This part of a bench syringe pump turns belt drive into 1 mm of pusher travel per turn, carries 233 N either way in normal work and about 510 N at a stall, and must not run back without power at a friction coefficient of 0.15. From the near face of its thrust bearing (6 mm bore, 6 mm wide), a 3 mm high M6 × 0.75 nut clamps the bearing from behind, and a pulley of 5 mm bore starts at 10.5 mm with its set screw at 14 mm; the other way, a brass half nut 12 mm long, pressed on by only 9 N, works with its middle 20 to 142 mm away, and a second 6 mm bearing fills 153.5 to 158.5 mm. Everything on that side must pass through a 10 mm hole; the screw runs greased at 5 to 40 °C, and 800 are made a year.

Two things could let the load slip: the screw turning back, or the half nut climbing out. At the thread's mean diameter of 7.4 mm, a 1 mm lead rises at 2.5°, against a friction angle of 8.5°, so thrust can't turn it. The flanks lean only 3°; a 60° thread would lift the nut with 233 × (tan 30° − 0.15) = 100 N, against its 9 N.

The screw is turned from C45 steel and blackened. Its thread runs about 3 mm past the nut at both ends of the travel.

An 8 mm shoulder meets the thrust bearing. Behind it, a 5 mm relief starts 1 mm inside the bearing, so the lock nut tightens on the ring and not on the thread's end. Thrust there gives 510 / 19.6 = 26 MPa. The far shoulder stops 2 mm short of the second bearing, which lets the screw float. Flats 7 mm apart take a spanner, and one more takes the pulley's set screw.

The model, in build123d:

```python
"""Lead screw."""

from math import radians, tan
from build123d import *

END_X = -85
SEAT_X = 62
SCREW_D, LEAD, THREAD_ANGLE, GROOVE_W, GROOVE_H, JOURNAL_D = 8, 1, 6, 0.46, 0.6, 6  # nearly square, so thrust can't lift the half nut
END_SEAT = 6.5
BEARING_X = 5
PULLEY_BORE = 5
PULLEY_SEAT = 10.5
HUB_L = 7
SHOULDER_X = SEAT_X + BEARING_X
SCREW_TIP = END_X - END_SEAT + 0.5 - SHOULDER_X
THREAD_FROM, THREAD_TO, RELIEF, RELIEF_D = END_X + 0.5 - SHOULDER_X, -11, 2, 6.6
JOURNAL_TO = 5
LOCK_RELIEF = 1.2
SCREW_END = 22
FLAT, FLAT_L, PULLEY_FLAT_AT, SPANNER_AT = 0.5, 5, PULLEY_SEAT + HUB_L / 2, -4.5
SIDES = (-1, 1)


def turned(profile):
    """A piece revolved about z from (radius, z) corners."""
    with BuildPart() as part:
        with BuildSketch(Plane.XZ):
            Polygon(*profile, align=None)
        revolve(axis=Axis.Z)
    return part.part


def thread_turn(root, mouth, width, z):
    """One turn of the drive thread's groove, which is this wide at its root and open at the radius of its mouth."""
    half = width / 2 + abs(mouth - root) * tan(radians(THREAD_ANGLE / 2))
    with BuildSketch(Plane.XZ.shift_origin((0, 0, z))) as groove:
        Polygon((root, -width / 2), (mouth, -half), (mouth, half), (root, width / 2), align=None)
    return sweep(groove.sketch, Edge.make_helix(LEAD, LEAD, SCREW_D / 2, (0, 0, z)), is_frenet=True)


r, j, p = SCREW_D / 2, JOURNAL_D / 2, PULLEY_BORE / 2
one_turn = thread_turn(r - GROOVE_H, r + 0.1, GROOVE_W, THREAD_FROM - LEAD)
with BuildPart() as screw:
    add(turned([(0, SCREW_TIP), (j - 0.4, SCREW_TIP), (j, SCREW_TIP + 0.4), (j, THREAD_FROM), (r - 0.7, THREAD_FROM), (r, THREAD_FROM + 0.7),
                (r, THREAD_TO), (RELIEF_D / 2, THREAD_TO), (RELIEF_D / 2, THREAD_TO + RELIEF), (r, THREAD_TO + RELIEF), (r, 0),
                (j, 0), (j, JOURNAL_TO), (p, JOURNAL_TO), (p, JOURNAL_TO + LOCK_RELIEF), (j, JOURNAL_TO + LOCK_RELIEF), (j, PULLEY_SEAT - 0.3),
                (j - 0.3, PULLEY_SEAT), (p, PULLEY_SEAT), (p, SCREW_END - 0.4), (p - 0.4, SCREW_END), (0, SCREW_END)]))
    with Locations(*[(0, 0, k * LEAD) for k in range(round((THREAD_TO - THREAD_FROM) / LEAD) + 2)]):
        add(one_turn, mode=Mode.SUBTRACT, clean=False)
    with Locations((p, 0, PULLEY_FLAT_AT), *[(s * r, 0, SPANNER_AT) for s in SIDES]):  # flats for the set screw and a 7 mm spanner
        Box(2 * FLAT, SCREW_D, FLAT_L, mode=Mode.SUBTRACT)

result = screw.part
```
